- Carries children's clothes on hangers in a cupboard: 5 kg at most.
- It drops from above into two bought open sockets for a round rail of 19. Their plates face each other, 404 apart.
- It is taken out by hand when a shelf is used instead, and then lies on the cupboard floor, between walls 409 apart.
- Hangers slide along it daily. Heated room, some damp from washing.
- 1,500 a year.

The sockets settle the outside diameter at 19 mm. What remains is the wall, the length and the surface.

With all 50 N in the middle of the span, the moment is 50 x 402 / 4 = 5,025 N mm. A steel tube with a 1 mm wall has a section modulus of 242 mm³, so the stress is 21 MPa against a yield of 235. A thicker wall would only add weight.

The length is 402 mm. That leaves 1 mm at each end, so the tube drops in without scraping the plates and still cannot slip out endwise. It also lies flat on the cupboard floor.

It is sawn from welded mild steel tube, and the ends are brushed free of burrs because hands hold them. Chrome plating resists damp and lets hangers slide without marking it.

CAD program (FreeCAD, mm):

```python
"""Hanging tube."""

import FreeCAD as App
import Part
from FreeCAD import Vector

WIDTH = 1280
BOARD = 18
POST = 66
FRONT_W = 765
SIDE_GAP = 3
SOCKET_T, TUBE_D, TUBE_WALL, TUBE_PLAY = 2.5, 19, 1, 1  # the hanging tube is stowed behind in the cupboard while the shelf is in
SLIDE_INSET = 2  # keeps the slides clear of the post, and of the door however it is adjusted
X_OUT = WIDTH / 2
X_IN, X_POST = X_OUT - BOARD, X_OUT - POST
X_DOOR = -X_POST + FRONT_W + 2 * SIDE_GAP  # the shut door's free edge
X_BAY = X_DOOR - SLIDE_INSET
X_CUPBOARD = X_BAY + BOARD
TUBE_L = X_IN - X_CUPBOARD - 2 * (SOCKET_T + TUBE_PLAY)

upper = Part.makeCylinder(TUBE_D / 2, TUBE_L / 2).cut(
    Part.makeCylinder(TUBE_D / 2 - TUBE_WALL, TUBE_L / 2)
)
lower = upper.translated(Vector(0, 0, -TUBE_L / 2))

result = upper.fuse(lower)
Part.show(result)
```
